Please design the shaft for a drone rotor that turns clockwise seen from above. It joins the motor's bell to the propeller and runs in two ball bearings. Heights are from the underside of the lower bearing.

The bearings have 3 mm bores and lie at 0 to 2.5 and 9.3 to 11.8 mm. A 0.2 mm shim goes outside each. Below, a DIN 6799 clip for a 2.3 mm groove, 0.6 mm thick, keeps the shaft in. The aluminium bell has a 4.5 mm bore from 14.8 to 18 mm and must never slip. Above it the propeller screws on; its metal insert has an M4 × 0.7 thread 12.5 mm deep, and its hand follows your choice.

Lift is about 2.6 N and peak torque 0.068 N m. The propeller must not loosen in flight, yet owners remove it with a small wrench. It works outdoors in dry weather. Two go in each aircraft, so 100,000 a year.

Drag holds a clockwise propeller back, which turns it anticlockwise on its stud. A left-hand thread tightens under that, so the stud is M4 left-hand.

The shaft is turned from 420 stainless, which can be hardened for the bearing journals and resists damp. It is 31.8 mm long. The 3 mm journal ends at a 4.2 mm shoulder at 12 mm, on the upper shim. The clip's groove begins 0.2 mm below the lower bearing, for the other shim.

The bell's seat is 4.54 mm, a 0.04 mm press in the 4.5 mm bore, with a short taper to start it. A 6.4 mm collar then lands on the bell's top and gives the propeller a flat face to tighten against.

Torque passes only from bell to stud. Its weakest section is the 3 mm thread relief: 16 × 68 / (π × 27) = 13 MPa, which is low for this steel. The stud rises 11.2 mm above the collar, so it can't bottom in the insert.

The model, in FreeCAD:

```python
"""Shaft B. With a left-hand M4 stud."""

import FreeCAD as App
import Part
from FreeCAD import Vector

TUBE_TOP = 11.8
BEARING_BORE = 3
RING_D = 4.2
SHIM = 0.2
BELL_TOP = 18
BELL_UNDER = [(9.7, 13), (6, 14.8)]
SEAT_FIT = 4.5
PRESS = 0.04
COLLET_D = 6.4
COLLET_TOP = 18.8
STUD_D = 4
STUD_TOP = 30
SHAFT_END = -1.8
RELIEF_D, RELIEF = 3, 1.5
CLIP_GROOVE = 2.3
CLIP = 0.6


def shaft_profile():
    r, top, seat = BEARING_BORE / 2, TUBE_TOP + SHIM, (SEAT_FIT + PRESS) / 2
    groove = -SHIM - CLIP - 0.05
    return [(0, SHAFT_END), (r - 0.3, SHAFT_END), (r, SHAFT_END + 0.3), (r, groove), (CLIP_GROOVE / 2, groove), (CLIP_GROOVE / 2, -SHIM), (r, -SHIM), (r, top),
            (RING_D / 2, top), (RING_D / 2, BELL_UNDER[-1][1] - 0.6), (seat, BELL_UNDER[-1][1]), (seat, BELL_TOP), (COLLET_D / 2, BELL_TOP), (COLLET_D / 2, COLLET_TOP),
            (RELIEF_D / 2, COLLET_TOP), (RELIEF_D / 2, COLLET_TOP + RELIEF), (STUD_D / 2, COLLET_TOP + RELIEF), (STUD_D / 2, STUD_TOP - 0.5), (STUD_D / 2 - 0.5, STUD_TOP), (0, STUD_TOP)]


profile = [Vector(x, 0, z) for x, z in shaft_profile()]

face = Part.Face(Part.makePolygon(profile + profile[:1]))
result = face.revolve(Vector(0, 0, 0), Vector(0, 0, 1), 360)
Part.show(result)
```
